- Tilts a robot's tool and carries the drive that rolls it.
- Datum: wrist centre; tilt axis y, tool axis z.
- Tilt reducer's output: 62 across, face y −29.5, eight M4 on 44, with 9 mm washers. Their heads must be reached from the +y side.
- Trunnion: face y 53, pilot 56, six M4 on 68.
- Roll reducer: face z 94.5, on a 0.5 mm paper gasket, flange 115, spigot 90 × 27.5, twelve M4 on 102.
- Its gears: mitres meeting at y 36, z 0; pinion shaft along z at y 36, bearing 26 × 12 from z 31; wheel on the tool axis, 50 across, z 53 to 61. All in grease.
- An 18 mm hose pack passes across the wrist centre and out along z, through a pressed-in 25 mm guard sleeve.
- Fork cheeks: 114 apart, within 66 of the tilt axis.
- Peaks: tilt 82 N·m, roll 98 N·m. IP54; 200 a year.

The hose pack wants the middle, so the body becomes two ears on a round foot, with the gears led round one side. It hangs at the end of a long arm, so I cast it in sand from A356, tempered to T6, and mill the seats.

The ears stand 36 mm apart, which leaves 34 mm over the screw heads. The far ear is 34 mm thick and holds the mitres. It is bored right through at 54 mm, which lets washers on the 44 mm circle (53 mm over all) and a key pass to the near ear. There 9.5 mm of metal remains under the heads. The eight screws share 82 / 0.022 = 3.7 kN, or 470 N each. Once they are tight, a cap pressed from the +y side into the last 3.5 mm of the far ear's bore shuts the mitres' grease off from the hoses.

In the foot, a 54 mm room gives the wheel 2 mm all round. Its 6 mm floor holds the guard sleeve, which keeps grease and hoses apart. A 4 mm passage links the two gear rooms, so grease pressed in at one plug comes out at the other. From z 70 the foot widens to meet the reducer's flange.

The part in CadQuery (millimetres):

```python
"""Wrist body."""

import math
import cadquery as cq

DRAFT = 1.5
BLEND = 3
LEAD = 0.5  # lead-in chamfer of bores and spigots
GROOVE = {1.5: (2, 1.2), 2: (2.7, 1.5), 2.5: (3, 2)}  # for an O-ring's cord: width and depth
PITCH = {3: 0.5, 4: 0.7, 5: 0.8, 6: 1, 8: 1.25, 10: 1.5, 12: 1.75, 16: 2}
TAP_DRILL = {3: 2.5, 4: 3.3, 5: 4.2, 6: 5, 8: 6.8, 10: 8.5, 12: 10.2, 16: 14}
CLEAR = {3: 3.4, 4: 4.5, 5: 5.5, 6: 6.6, 8: 9, 10: 11, 12: 13.5}
POINT = 0.3  # height of a drill's point over its diameter


def sin(degrees):
    return math.sin(math.radians(degrees))


def cos(degrees):
    return math.cos(math.radians(degrees))


def polar(r, angle, centre=(0, 0)):
    return (centre[0] + r * cos(angle), centre[1] + r * sin(angle))


def ring(circle, count, start=0, centre=(0, 0)):
    return [polar(circle / 2, start + 360 * k / count, centre) for k in range(count)]


J5_UNIT = dict(flange=95, thick=8, spigot=74, depth=25.5, output=62, height=19, bore=21, input=34, behind=31.5, ratio=100)
J6_UNIT = dict(flange=115, thick=9, spigot=90, depth=27.5, output=76, height=21, bore=29, input=42, behind=33.5, ratio=50)
J5_OUT = dict(size=4, length=16, spots=ring(44, 8, 22.5), depth=6)
J6_CASE = dict(size=4, length=35, spots=ring(102, 12, 15), depth=10.5)
PLUG = 10
PLUG_PITCH = 1
PILOT_CORD = 1.5
J6_PINION, J6_WHEEL = dict(module=1, teeth=24, width=10), dict(module=1, teeth=48, width=8)
J6_CENTRES = J6_PINION["module"] * (J6_PINION["teeth"] + J6_WHEEL["teeth"]) / 2
VENT_DEEP = 11
J5_SEAT_Y = -48.5
WRIST_R, WRIST_HALF, WRIST_SEAT = 54, 53, 94
WRIST_TOP, WRIST_FLARE = [(30, 41), (WRIST_R, 50)], 70  # from there it widens to the J6 reducer's flange
FACET, FACETS = 0.8, (225, 315)  # depth and angles of the flats that run down from the near ear
FAR_EAR, NEAR_EAR, EAR_RELIEF = 19, (-32.5, -17), 52
EAR_BORE = 56
EAR_SEAT = 54
EAR_SPOT_Y = -20
EAR_CAP = 3.5
WHEEL_ROOM = (54, 47)
PINION_ROOM = 29
SHAFT_BEARING = (10, 26, 12)  # double-row angular contact 3000
SHIM = (19, 26, 0.5)  # DIN 988, a pack on each side of those bearings; leaves go from one to the other to set the mitres' mesh
PINION_BEARING_Z = 31
RETAINER_Z = PINION_BEARING_Z + SHAFT_BEARING[2] + SHIM[2]  # a forked plate clamps the pinion's bearing; its screws lie beside the pinion
RETAINER_Y = 27.5
RETAINER_FORK = (20, 28, 4)
RETAINER_BOLTS = dict(size=3, length=10, spots=[(-17, RETAINER_Y), (17, RETAINER_Y)], depth=8)
RETAINER_ROOM = (45, 21)
GREASE_WAY, GREASE_WAY_AT = 4, (18, 38)  # grease goes in at the mitres, through here to the spur gears, and out beside those, whose plug stays out until the wrist has run warm
GREASE_IN, GREASE_OUT = (31, 0), (0, 57)  # y and z of the two plugs, on the wrist's underside
TRUNNION = dict(size=4, length=20, spots=ring(68, 6), depth=9)
MITRE_WAY = 22
J6_SLEEVE = (25, 21, 29, 1, 123)  # outside, bore, collar, its thickness, end
X, Y, Z = cq.Vector(1, 0, 0), cq.Vector(0, 1, 0), cq.Vector(0, 0, 1)


def face(origin, normal, x_dir=X):
    return cq.Plane(origin=origin, xDir=x_dir, normal=normal)


WRIST_END = face((0, 0, WRIST_SEAT), Z)
WRIST_NEAR, WRIST_FAR = face((0, NEAR_EAR[0], 0), -Y), face((0, WRIST_HALF, 0), Y)
WRIST_INLET, WRIST_OUTLET = (face((-WRIST_R, *at), -X, Y) for at in (GREASE_IN, GREASE_OUT))
RETAINER_SEAT = face((0, 0, RETAINER_Z), Z)
J5_FACE = J5_SEAT_Y + J5_UNIT["height"]
ZERO = 6
# a notch's face, and there its direction and the radii between which the cutter runs
EAR_ZERO = dict(on=WRIST_FAR, angle=180, start=51, end=60, deep=6)
WRIST_ZERO = dict(on=WRIST_END, angle=180, start=56, end=63, deep=5)


def shifted(spots, by):
    return [(x + by[0], y + by[1]) for x, y in spots]


def turn(points):
    """Revolves an outline of radii and heights about Z."""
    return cq.Workplane("XZ").polyline(points).close().revolve(360, (0, 0, 0), (0, 1, 0))


def at_face(part, on):
    return part.copyWorkplane(cq.Workplane(on))


def holes(part, on, spots, points):
    """Cuts one revolved outline at each place."""
    tool = turn(points).val()
    return at_face(part, on).pushPoints(spots).cutEach(lambda place: tool.moved(place), True)


def drill(part, on, spots, d, depth):
    return at_face(part, on).pushPoints(spots).hole(d, depth)


def bore(part, on, d, depth, spot=(0, 0), lead=LEAD):
    return holes(part, on, [spot], [(0, 0), (d / 2 + lead, 0), (d / 2, -lead), (d / 2, -depth), (0, -depth)])


def sealed_bore(part, on, d, depth, spot=(0, 0)):
    """A pilot whose mouth takes an O-ring under the flange."""
    wide, deep = GROOVE[PILOT_CORD]
    return holes(part, on, [spot], [
        (0, 0), (d / 2 + wide, 0), (d / 2 + wide, -deep), (d / 2 + LEAD, -deep),
        (d / 2, -deep - LEAD), (d / 2, -depth), (0, -depth),
    ])


def tap(part, on, bolts):
    """Blind threads, drilled three pitches deeper."""
    size, depth = bolts["size"], bolts["depth"]
    core, deep = TAP_DRILL[size], depth + 3 * PITCH[size]
    return holes(part, on, bolts["spots"], [
        (0, 0), (size / 2, 0), (size / 2, -depth),
        (core / 2, -depth), (core / 2, -deep), (0, -deep - POINT * core),
    ])


def notch(part, on, angle, start, end, deep):
    """A slot along a radius, between the middles of its round ends."""
    return (
        at_face(part, on)
        .pushPoints([polar((start + end) / 2, angle)])
        .slot2D(end - start + ZERO, ZERO, angle)
        .cutBlind(-deep)
    )


def plug_hole(part, on, deep, way=PLUG - PLUG_PITCH):
    """The thread of a taper plug or a nipple in a cast face, and the passage behind it."""
    return holes(part, on, [(0, 0)], [
        (0, 1), (PLUG / 2, 1), (PLUG / 2, -VENT_DEEP), (way / 2, -VENT_DEEP), (way / 2, -deep), (0, -deep),
    ])


def wrist_ear(y0, y1):
    """An ear with draft to each side of the parting at x = 0."""
    half = WRIST_R + 3
    profile = cq.Workplane("XZ", origin=(0, half, 0)).circle(WRIST_R).extrude(2 * half)
    shoulders = (
        cq.Workplane("XZ", origin=(0, half, 0))
        .polyline([polar(WRIST_R - 0.2, 15), (40, 56), (-40, 56), polar(WRIST_R - 0.2, 165)])
        .close()
        .extrude(2 * half)
    )
    return (
        cq.Workplane("YZ")
        .center((y0 + y1) / 2, 0)
        .rect(y1 - y0, 4 * WRIST_R)
        .extrude(WRIST_R + 1, taper=DRAFT)
        .mirror("YZ", union=True)
        .intersect(profile.union(shoulders))
    )


def inside_corner(edge):
    """Whether the far ear meets the body there."""
    at = edge.Center()
    return (
        at.y > FAR_EAR
        and WRIST_TOP[0][1] - 2 < at.z < WRIST_FLARE - 1
        and math.hypot(at.x, at.y) < WRIST_R + 0.01
    )


def wrist_blank():
    side = [(WRIST_R, WRIST_FLARE), (J6_UNIT["flange"] / 2, WRIST_SEAT)]
    body = turn([(0, WRIST_TOP[0][1] - 2), *WRIST_TOP, *side, (0, WRIST_SEAT)])
    facet = (
        cq.Workplane("XZ", origin=(0, WRIST_R / 2, 0))
        .polyline([(WRIST_R - FACET, 0), *shifted(side, (-FACET, 0)), (WRIST_FLARE, WRIST_SEAT), (WRIST_FLARE, 0)])
        .close()
        .extrude(WRIST_R)
    )
    for angle in FACETS:
        body = body.cut(facet.rotate((0, 0, 0), (0, 0, 1), angle))
    return (
        wrist_ear(FAR_EAR, WRIST_HALF + 3)
        .union(wrist_ear(NEAR_EAR[0] - 3, NEAR_EAR[1]))
        .union(body)
        .edges()
        .filter(inside_corner)
        .fillet(BLEND)
    )


def retainer_room():
    return (
        cq.Workplane(RETAINER_SEAT)
        .center(0, J6_CENTRES + RETAINER_FORK[2] + 1 - RETAINER_ROOM[1] / 2)
        .rect(*RETAINER_ROOM)
        .extrude(WRIST_SEAT - RETAINER_Z)
        .edges("|Z")
        .fillet(5.5)
    )


shaft = (0, J6_CENTRES)
wrist = wrist_blank()
wrist = at_face(wrist, WRIST_FAR).rect(2 * WRIST_FLARE, 2 * WRIST_FLARE).cutBlind(10)
wrist = at_face(wrist, WRIST_NEAR).circle(EAR_RELIEF + 12).cutBlind(30)  # clears the J5 unit
wrist = bore(wrist, WRIST_NEAR, J5_UNIT["output"], J5_FACE - NEAR_EAR[0])
wrist = drill(wrist, WRIST_NEAR, [(0, 0)], 30, J5_FACE - NEAR_EAR[0] + 2)
wrist = drill(wrist, WRIST_NEAR, J5_OUT["spots"], CLEAR[J5_OUT["size"]], NEAR_EAR[1] - NEAR_EAR[0])
wrist = sealed_bore(wrist, WRIST_FAR, EAR_BORE, WRIST_HALF - FAR_EAR - EAR_CAP)
wrist = drill(wrist, WRIST_FAR, [(0, 0)], EAR_SEAT, WRIST_HALF - EAR_SPOT_Y)
wrist = tap(wrist, WRIST_FAR, TRUNNION)
wrist = bore(wrist, WRIST_END, J6_UNIT["spigot"], J6_UNIT["depth"])
wrist = drill(wrist, WRIST_END, [(0, 0)], WHEEL_ROOM[0], WRIST_SEAT - WHEEL_ROOM[1])
wrist = drill(wrist, WRIST_END, [(0, 0)], J6_SLEEVE[0], WRIST_SEAT - WRIST_TOP[0][1] + 4)
wrist = drill(wrist, WRIST_END, [shaft], PINION_ROOM, WRIST_SEAT - RETAINER_Z)
wrist = wrist.cut(retainer_room())
wrist = bore(wrist, RETAINER_SEAT, SHAFT_BEARING[1], SHAFT_BEARING[2] + 2 * SHIM[2], shaft)
wrist = drill(wrist, WRIST_END, [shaft], MITRE_WAY, WRIST_SEAT - EAR_BORE / 2 + 4)
wrist = tap(wrist, RETAINER_SEAT, RETAINER_BOLTS)
wrist = drill(wrist, RETAINER_SEAT, [GREASE_WAY_AT], GREASE_WAY, RETAINER_Z - EAR_BORE / 4)
for on in (WRIST_INLET, WRIST_OUTLET):
    wrist = plug_hole(wrist, on, WRIST_R - WHEEL_ROOM[0] / 2 + 1)
wrist = tap(wrist, WRIST_END, J6_CASE)
wrist = notch(wrist, **EAR_ZERO)
wrist = notch(wrist, **WRIST_ZERO)

result = wrist
```
